- Left half of a guard round an engine's fan and belts. It goes in sideways, with engine and radiator already in place.
- Datum: the front of the radiator's shroud, the engine's centre line, and the radiator's mid-height. Heights are from there.
- M6 threads in the shroud: 295 out, at ±250.
- Fan: 500 across, centred at +50. Crank pulley: 157 across, at −250. Pulleys begin 94 in front of the shroud; the nearest engine part is at 140.
- On the centre line, fixed necks 56 across come through at −250 and +50. They shake by up to 14 and carry their own finger shields.
- A plate 86 high, centred at −80, is welded to the inner 8 of its front.
- ISO 13857: slots up to 8 wide need 20 behind them.
- Air: at least 0.15 m² open in this half.
- 300 a year; warm, dusty.

The front face has to lie between the pulleys plus 20 and the engine. At 120 from the shroud it keeps 24 to the pulleys and 20 to the engine at rest. The half box is 690 high and reaches 282 out, which leaves 30 beside the fan. A 23 mm lip along its outer edge takes the two screws.

All slots are 8 wide. Front, side, top and bottom together are open over about 0.17 m². The bottom is left blank close to the centre line, because the crank pulley comes within 15 mm of it there. On the front the slots begin 10 out, clear of the plate that is welded on.

Half-round notches at the parting edge clear each neck by 15, just more than it shakes; the slots stop short of them. I use 1.5 mm DC01: the folded sides make it stiff, and a laser cuts this many slots without a tool.

The model, in build123d:

```python
"""Left fan guard, built on its front: z = 0 lies 120 before the shroud and z runs toward it; y is up from the radiator's mid-height, and x runs out to the left as one faces the radiator."""

import math
from build123d import *

CLEAR = {4: 4.5, 5: 5.5, 6: 6.6, 8: 9, 10: 11, 12: 13.5}  # clearance holes, ISO 273 medium
SKIN = 2
AXIS_Z = 680
FAN_Z = 300
NECK_D = 56
CORE_Z = AXIS_Z + 250
FAN_GAP = 15
GUARD_W, GUARD_H, GUARD_D, GUARD_T, GUARD_LIP = 282, 690, 120, 1.5, 23
GUARD_SCREWS = (590, 500)
GUARD_SLOT = 8
AIR_SLOT_L = 84
AIR_SLOT_PITCH = 12
AIR_SLOT_X = (10, 100, 190)
X, Y, Z = Vector(1, 0, 0), Vector(0, 1, 0), Vector(0, 0, 1)
CUT = Mode.SUBTRACT
UP = (Align.CENTER, Align.CENTER, Align.MIN)


def pose(origin, z=Z, x=None):
    """A place at origin whose z (and x) axis points the given way."""
    return Location(Plane(origin, x_dir=x, z_dir=z))


def astride(spacing):
    return -spacing / 2, spacing / 2


def corners(spacing, about=(0, 0)):
    """The four points of a rectangular bolt pattern."""
    return [(about[0] + i * spacing[0] / 2, about[1] + j * spacing[1] / 2) for i in (-1, 1) for j in (-1, 1)]


def workplanes(plane):
    """The plane, at each place of the pattern that is open."""
    with Locations(plane) as pattern:
        return [Plane(place) for place in pattern.locations]


def prism(sketch, plane, start, end, mode=Mode.ADD):
    """A sketch, laid on the plane and extruded between two heights above it."""
    for base in workplanes(plane.offset(start)):
        extrude(base * sketch, end - start, base.z_dir, mode=mode)


def block(xs, ys, zs, r=0, along=Axis.Z, mode=Mode.ADD):
    """A block between limits (one number: that width, centred); r rounds its edges along an axis."""
    low, high = map(Vector, zip(*[sorted(s) if isinstance(s, tuple) else astride(s) for s in (xs, ys, zs)]))
    middle, size = (low + high) / 2, high - low
    if r:
        plane = Plane(middle, x_dir=Y if along == Axis.X else X, z_dir=along.direction)
        wide, tall, long = (abs(size.dot(way)) for way in (plane.x_dir, plane.y_dir, plane.z_dir))
        with BuildSketch(mode=Mode.PRIVATE) as section:
            RectangleRounded(wide, tall, r)
        prism(section.sketch, plane, *astride(long), mode)
    else:
        with Locations(middle):
            Box(*size, mode=mode)


def drill(d, points, way):
    """Holes from each point, as deep as the vector way."""
    with Locations([pose(Vector(p), way) for p in points]):
        Cylinder(d / 2, way.length, align=UP, mode=CUT)


def rounded_path(points, radii):
    """The lines and arcs of a path through points, with a radius at each inner corner."""
    points, edges = [Vector(p) for p in points], []
    here = points[0]
    for a, b, c, r in zip(points, points[1:], points[2:], radii):
        u, v = (b - a).normalized(), (c - b).normalized()
        half = math.radians(u.get_angle(v)) / 2
        start, end = b - u * r * math.tan(half), b + v * r * math.tan(half)
        if (start - here).length > 1e-6:
            edges.append(Edge.make_line(here, start))
        if r:
            edges.append(Edge.make_tangent_arc(start, u, end))
        here = end
    if (points[-1] - here).length > 1e-6:
        edges.append(Edge.make_line(here, points[-1]))
    return edges


def folded(t, *points, r=None):
    """The section of a folded sheet: the metal lies left of the line through the points; the inside radius is t unless given."""
    r, near = r or t, [Vector(p) for p in points]
    left = [Z.cross((b - a).normalized()) for a, b in zip(near, near[1:])]
    far = [p + (m + n) * t / (1 + m.dot(n)) for p, m, n in zip(near, [left[0], *left], [*left, left[-1]])]
    outside = [m.cross(n).Z > 0 for m, n in zip(left, left[1:])]
    faces = rounded_path(near, [r + t * o for o in outside]) + rounded_path(far, [r + t * (not o) for o in outside])
    return Face(Wire.combine([*faces, Edge.make_line(near[0], far[0]), Edge.make_line(near[-1], far[-1])], 1e-5)[0])


def flange(a, b, depth, lip=0, t=SKIN, plane=Plane.XY):
    """A flange folded up along the outside line a to b of a plate that lies to its left; its lip turns in (+) or out (-)."""
    a, b = plane.from_local_coords(a), plane.from_local_coords(b)
    top = depth - t * (lip < 0)
    section = folded(t, *([(lip, top)] if lip else []), (0, top), (0, 0), (2 * t, 0))
    prism(section, Plane(a, x_dir=plane.z_dir.cross(b - a), z_dir=b - a), 0, (b - a).length)


def tray(w, h, depth, sides="NESW", lips=(0, 0), t=SKIN):
    """A plate w x h over all on z = 0, with flanges up on the named sides; lips: on east and west, on north and south."""
    x0, x1 = -w / 2 + 2 * t * ("W" in sides), w / 2 - 2 * t * ("E" in sides)
    y0, y1 = -h / 2 + 2 * t * ("S" in sides), h / 2 - 2 * t * ("N" in sides)
    lines = {"S": ((x0, -h / 2), (x1, -h / 2)), "E": ((w / 2, y0), (w / 2, y1)), "N": ((x1, h / 2), (x0, h / 2)), "W": ((-w / 2, y1), (-w / 2, y0))}
    block((x0, x1), (y0, y1), (0, t))
    for side in sides:
        flange(*lines[side], depth, lips[side in "NS"], t)


def fan_guard(notches):
    """Half of the slotted box round fan and belts, on x > 0; notches (height, width, reach) let the pulleys' necks through."""
    with Locations((GUARD_W / 2 + 0.5, 0)):
        tray(GUARD_W - 1, GUARD_H, GUARD_D, "NES", (-GUARD_LIP, 0), GUARD_T)
    rows, deep = [AIR_SLOT_PITCH * k for k in range(-27, 28)], (AIR_SLOT_PITCH, GUARD_D - AIR_SLOT_PITCH)
    free = lambda x, y: all(abs(y - at) > wide / 2 + GUARD_SLOT or x > reach for at, wide, reach in notches)
    with Locations([(x, y) for x in AIR_SLOT_X for y in rows if free(x, y)]):
        block((0, AIR_SLOT_L), GUARD_SLOT, (0, GUARD_T), mode=CUT)
    with Locations([(GUARD_W, y) for y in rows]):
        block((-GUARD_T, 0), GUARD_SLOT, deep, mode=CUT)
    with Locations([(AIR_SLOT_PITCH * k, s * GUARD_H / 2) for s, first in ((1, 1), (-1, 4)) for k in range(first, 23)]):  # blank under the crank's pulley
        block(GUARD_SLOT, 2 * GUARD_T, deep, mode=CUT)
    for at, wide, reach in notches:
        with Locations((0, at)):
            block(2 * reach, wide, (0, GUARD_T), wide / 2 - 1, mode=CUT)
    drill(CLEAR[6], [(x, y, GUARD_D) for x, y in corners(GUARD_SCREWS) if x > 0], -Z * GUARD_T)


SHAFT_NOTCHES = [(AXIS_Z + z - CORE_Z, NECK_D + 2 * FAN_GAP, NECK_D / 2 + FAN_GAP) for z in (0, FAN_Z)]

with BuildPart() as guard:
    fan_guard(SHAFT_NOTCHES)

result = guard.part
```
